When a small field robot backs into a fence post of 50 mm or more, its main switch must not be hit, although the robot can push with 336 N. The switch sits in a flat 3 mm aluminium rear wall; from its centre on the wall's outer face, the 12 mm bush stands 9 mm out, the lever's tip reaches about 26 mm out and swings 8 mm up and down, and a 16 mm panel nut has to be turned with a socket. The wall is free for 27 mm below and 25 mm above that centre, a charge socket begins 29 mm to one side, the tyres reach 80 mm behind the wall, and 60 guards are wanted each year.

Two cheeks beside the lever stop a post and leave the lever open to a finger from above and below. I make them as one U of 5052-H32, laser-cut and bent twice, which can be welded to the wall. The web has a 12.7 mm hole for the bush and lies under the switch's nut.

The U is 46 mm wide outside and 36 mm inside, which leaves room for the socket. A round 50 mm post sinks 8 mm between the cheeks, and a square post met corner first sinks 18 mm. The cheeks reach 48 mm out, so even that corner stops 30 mm from the wall, 4 mm short of the lever. With a 40 mm gap and cheeks 40 mm out it would sink 20 mm, which is 6 mm too far, and hit the lever.

The cheeks are 44 mm high, within the free wall, and their outer corners are rounded 12 mm. A full push on a round 50 mm post wedges them apart with 174 N each: 174 x 46 mm / 183 mm³ = 44 MPa at the feet, to be tested beside the weld, where 5052 yields at about 65 MPa. This takes 5 mm sheet, bent to an inside radius of 8 mm. Cheeks of the wall's 3 mm sheet, 40 mm out and 40 mm apart, would be wedged with 223 N each: 223 x 38 mm / 68 mm³ = 125 MPa, and they would bend open.

The bush still stands 4 mm out of the web for its nut. Between the bends the web is flat for 20 mm, and the nut measures 18.5 mm over its corners.

The part in FreeCAD (millimetres):

```python
"""Switch guard. A U whose web lies on the rear wall at z = 0, under the switch's nut."""

import math

import FreeCAD as App
import Part
from FreeCAD import Vector

GUARD_T, GUARD_R = 5, 8  # sheet and inside bend radius; 3 mm cheeks would bend open
SWITCH_HOLE = 12.7
GUARD_W, GUARD_H, GUARD_REACH, GUARD_CORNER = 46, 44, 48, 12  # keeps a square post's corner off the lever


def line(start, end):
    """Straight edge between two (x, z) points."""
    return Part.LineSegment(Vector(start[0], 0, start[1]), Vector(end[0], 0, end[1])).toShape()


def bend(x, z, radius, side):
    """Lower quarter circle about (x, z), on the right for side 1 and on the left for side -1."""
    d = radius * math.sqrt(0.5)
    return Part.Arc(
        Vector(x + side * radius, 0, z),
        Vector(x + side * d, 0, z - d),
        Vector(x, 0, z - radius),
    ).toShape()


def channel(width, height, thickness, radius):
    """Section of a U that stands on its web."""
    outside = width / 2
    inside = outside - thickness
    z = radius + thickness  # both faces of a bend share its centre
    x = outside - z
    return Part.Face(Part.Wire([
        line((-outside, height), (-outside, z)),
        bend(-x, z, radius + thickness, -1),
        line((-x, 0), (x, 0)),
        bend(x, z, radius + thickness, 1),
        line((outside, z), (outside, height)),
        line((outside, height), (inside, height)),
        line((inside, height), (inside, z)),
        bend(x, z, radius, 1),
        line((x, thickness), (-x, thickness)),
        bend(-x, z, radius, -1),
        line((-inside, z), (-inside, height)),
        line((-inside, height), (-outside, height)),
    ]))


section = channel(GUARD_W, GUARD_REACH, GUARD_T, GUARD_R)
guard = section.translated(Vector(0, -GUARD_H / 2, 0)).extrude(Vector(0, GUARD_H, 0))

# the short edges across the ends of the cheeks
corners = [e for e in guard.Edges if e.BoundBox.ZMin > GUARD_REACH - 0.01 and e.BoundBox.YLength < 0.01]
guard = guard.makeFillet(GUARD_CORNER, corners)

guard = guard.cut(Part.makeCylinder(SWITCH_HOLE / 2, GUARD_T + 2, Vector(0, 0, -1)))

result = guard
Part.show(result)
```
